Behind this door slides a 6.3 kg battery that warehouse staff change by hand, so it must open without tools and lose no parts. It closes a 244 x 92 mm opening in a curved plastic nose. Take the front faces of two steel frame members as datum: they have M5 threads 109 mm left and right of the opening's centre. The outer skin is 42 mm ahead of them at the middle and 29 mm at the threads. The battery's face, 184 mm wide, is 4 mm ahead, with a handle over its middle 90 mm that stands out another 24 mm. The door must keep the pack pushed home on its plug while the robot brakes at 1.25 m/s². Annual quantity: 800.

Braking pulls on the pack with only 6.3 x 1.25 = 8 N, so the door itself can hold it and no latch is needed. Two round wells reach inward, 70 mm left and right of the middle, clear of the handle. Each carries a foam pad 4 mm thick that is squeezed 1.2 mm against the battery. From outside the same wells are finger holes, 19 to 21 mm wide, for pulling the door off.

Two bosses run back to the steel frame, so tightening presses plastic on steel and doesn't bend the 3 mm skin. Knurled thumb screws seat 26 mm ahead of the frame, sunk slightly into the skin. With the seat at 25 mm, their 20 mm heads, 7.5 mm ahead of it, meet the skin on the side toward the middle about 0.1 mm before the screws seat. At 26 mm they clear it by about 0.9 mm. Behind the seat the bore widens to 9 mm for a retaining washer, which keeps the screw in the door.

The door is 242 x 90 mm, for a 1 mm seam. It is moulded in ABS like the nose round it. All wells and bosses lie along the opening direction, so pins in the mould form them without slides.

CAD program (CadQuery, mm):

```python
"""Battery door. Its thumb screws are captive in two bosses; two finger wells carry the pads that hold the battery in its socket.

y runs forward, out of the opening, and z is up. The frame's front faces lie at y = 266, the opening's centre at x = 0, z = 150.
"""

import math
import cadquery as cq

SIDES = (-1, 1)
CLEAR = {3: 3.4, 4: 4.5, 5: 5.5, 6: 6.6}  # clearance holes, ISO 273 medium
SKIN_ROWS = [(40, 221, -220, 274), (55, 225, -226, 280), (75, 229, -234, 287), (120, 235, -251, 301), (165, 238, -262, 310), (200, 237, -266, 312),
             (221, 235, -267, 311), (245, 231, -265, 308), (266, 224, -259, 301), (282, 211, -249, 270), (294, 192, -236, 210), (302, 168, -222, 146)]
SKIN_FULLNESS = 2.75  # 2 would be an ellipse
WALL = 3
FAR = 400
DOOR = (122, 104, 196)  # the door's opening: half width, from z, to z
DOOR_SCREW = (109, 150)
DOOR_SEAT_Y = 292  # far enough forward that the screws' heads clear the skin
DOOR_PAD_X = 70
DOOR_PAD_T = 4
DOOR_PAD_SQUEEZE = 1.2
SEAM = 1
FRAME_Y = (-204, 266)
BULKHEAD_Y = -20
BATTERY = (184, 290, 84)


def pair(pitch, at=(0, 0)):
    return [(at[0] + s * pitch / 2, at[1]) for s in SIDES]


def rounds(places, d, start, end, end_d):
    """Round, tapered bosses or pins along y, at places (x, z)."""
    pin = cq.Solid.makeCone(d / 2, end_d / 2, end - start, cq.Vector(0, 0, 0), cq.Vector(0, 0, -1))
    return (
        cq.Workplane("XZ", origin=(0, start, 0))
        .pushPoints(places)
        .eachpoint(lambda loc: pin.moved(loc), useLocalCoordinates=True)
    )


def level_section(z, half, tail, nose):
    """A full, rounded outline at one height. Its curve starts and ends at the +x side."""
    turns = [2 * math.pi * k / 36 for k in range(36)]
    reach = [(abs(math.cos(t)) ** SKIN_FULLNESS + abs(math.sin(t)) ** SKIN_FULLNESS) ** (-1 / SKIN_FULLNESS) for t in turns]
    points = [cq.Vector(half * r * math.cos(t), (nose + tail) / 2 + (nose - tail) / 2 * r * math.sin(t), z) for t, r in zip(turns, reach)]
    return cq.Wire.assembleEdges([cq.Edge.makeSpline(points, periodic=True, parameters=list(range(37)))])


def skin_profiles():
    """SKIN_ROWS at fine, even steps, on curves that never overshoot them."""
    steps = [math.hypot(b[0] - a[0], 1.5 * (b[1] - a[1])) for a, b in zip(SKIN_ROWS, SKIN_ROWS[1:])]
    rates = [[(v - u) / h for u, v in zip(a, b)] for a, b, h in zip(SKIN_ROWS, SKIN_ROWS[1:], steps)]
    slopes = [rates[0], *([2 * p * q / (p + q) if p * q > 0 else 0 for p, q in zip(a, b)] for a, b in zip(rates, rates[1:])), rates[-1]]
    run, rows = [sum(steps[:k]) for k in range(len(steps) + 1)], []
    for i in range(201):
        at = run[-1] * i / 200
        k = min(sum(r <= at for r in run), len(steps)) - 1
        t, h = (at - run[k]) / steps[k], steps[k]
        rows.append([(1 + 2 * t) * (1 - t) ** 2 * a + t * (1 - t) ** 2 * h * p + t * t * (3 - 2 * t) * b + t * t * (t - 1) * h * q
                     for a, b, p, q in zip(SKIN_ROWS[k], SKIN_ROWS[k + 1], slopes[k], slopes[k + 1])])
    return rows


def skin(inset=0):
    """The solid body of the base, so far inside its skin."""
    rows, lines = skin_profiles(), []
    for column, out in ((1, 1), (2, -1), (3, 1)):
        line = []
        for k, row in enumerate(rows):
            a, b = rows[max(k - 1, 0)], rows[min(k + 1, len(rows) - 1)]
            lean = math.atan2(out * (a[column] - b[column]), b[0] - a[0])
            line.append((row[0] - inset * math.sin(lean), row[column] - out * inset * math.cos(lean)))
        lines.append(line)

    def width(line, z):
        k = min(max(sum(p[0] < z for p in line), 1), len(line) - 1)
        return line[k - 1][1] + (line[k][1] - line[k - 1][1]) * (z - line[k - 1][0]) / (line[k][0] - line[k - 1][0])

    sections = [level_section(z, *(width(line, z) for line in lines)) for z, _ in lines[0][::10]]
    return cq.Workplane(obj=cq.Solid.makeLoft(sections))


DOOR_WELLS, DOOR_PADS = [pair(2 * x, (0, DOOR_SCREW[1])) for x in (DOOR_SCREW[0], DOOR_PAD_X)]
DOOR_PAD_Y = BULKHEAD_Y + BATTERY[1] + DOOR_PAD_T - DOOR_PAD_SQUEEZE

inside, outside = FRAME_Y[1], FRAME_Y[1] + 45
room = (
    skin(WALL)
    .cut(rounds(DOOR_WELLS, 13, inside, outside, 15))
    .cut(rounds(DOOR_PADS, 24, DOOR_PAD_Y, outside, 27))
)
opening = (
    cq.Workplane("XZ", origin=(0, 250, (DOOR[1] + DOOR[2]) / 2))
    .rect(2 * (DOOR[0] - SEAM), DOOR[2] - DOOR[1] - 2 * SEAM)
    .extrude(250 - FAR)
    .edges("|Y")
    .fillet(2)
)
door = (
    skin()
    .intersect(opening)
    .cut(room)
    .cut(rounds(DOOR_WELLS, 11, DOOR_SEAT_Y, outside, 12))
    .cut(rounds(DOOR_WELLS, 9, inside, DOOR_SEAT_Y - WALL, 8.4))
    .cut(cq.Workplane("XZ").pushPoints(DOOR_WELLS).circle(CLEAR[5] / 2).extrude(FAR, both=True))
    .cut(rounds(DOOR_PADS, 19, DOOR_PAD_Y + 2.5, outside, 22))
)

result = door
```
